In a motor's winding head, the coils of three phases lie in rings, one inside another. This part keeps two neighbouring rings apart electrically. Distances count from the end of the iron stack.

- Inner ring of copper: up to 70 mm radius. Outer ring: from 70.7 mm radius.
- Copper ends at 32 mm.
- Up to 11 mm, coil legs cross from the slots to their rings, so nothing can pass there.
- It goes in from the end, after the outer ring is wound and before the inner one.
- Supply: 300 V DC link, switched.
- Winding at up to 130 °C; resin bake at 150 °C.
- One at each end of the stack: 4,000 a year.

The gap is 0.7 mm wide and must be closed all round, so a thin band does the job. It is made of two strips of 0.25 mm PET sheet, die-cut about 440 and 441 mm long and rolled one inside the other to 70 mm inner radius, with their seams half a turn apart. Together they are 0.5 mm thick. That leaves 0.2 mm of play for sliding the band in, which the resin later fills.

A single 0.5 mm strip wouldn't close the gap all round: its ends would only butt, and PET shrinks by about 1% in the 150 °C bake, which can open a slit of some 4 mm between the phases. Lapped ends would be 1 mm thick, too much for the gap. With two strips, each covers the other's seam, and 0.25 mm of PET is ample there for the 300 V link. Each seam is 1 mm wide, so that a strip's ends can't ride up on each other and jam in the gap; the bake widens it to some 5 mm, which the other strip still covers.

The band starts at 11 mm, just clear of the crossing legs, and ends at 33.5 mm. The 1.5 mm beyond the copper lengthens the path from one phase to the other over the edge.

PET insulates well and rolls without cracking. The stated 130 °C is about its limit for long service, so a hotter winding would need another sheet.

The part in build123d (millimetres):

```python
"""Phase separator."""

from build123d import *

LAYER_T = 0.25
SEPARATOR_T = 2 * LAYER_T
SEAM_W = 1  # between a strip's ends, so that they can't ride up on each other
HEAD_L = 32
KNEE_L = 11
SLEEVE_END = HEAD_L + 1.5
SEPARATOR_R = 70
SEPARATOR = (SEPARATOR_R, KNEE_L)


def head_band(r, start):
    """Two strips of PET sheet, rolled one inside the other to a band of inner radius r, from start to past the winding head's end."""
    with BuildPart() as band:
        with BuildSketch(Plane.XY.offset(start)):
            Circle(r + SEPARATOR_T)
            Circle(r, mode=Mode.SUBTRACT)
            # the inner strip's seam, and half a turn on the outer strip's
            with Locations((r + LAYER_T, 0), (-r - LAYER_T, 0)):
                Rectangle(1, SEAM_W, align=(Align.MAX, Align.CENTER), mode=Mode.SUBTRACT)
        extrude(amount=SLEEVE_END - start)
    return band.part


result = head_band(*SEPARATOR)
```
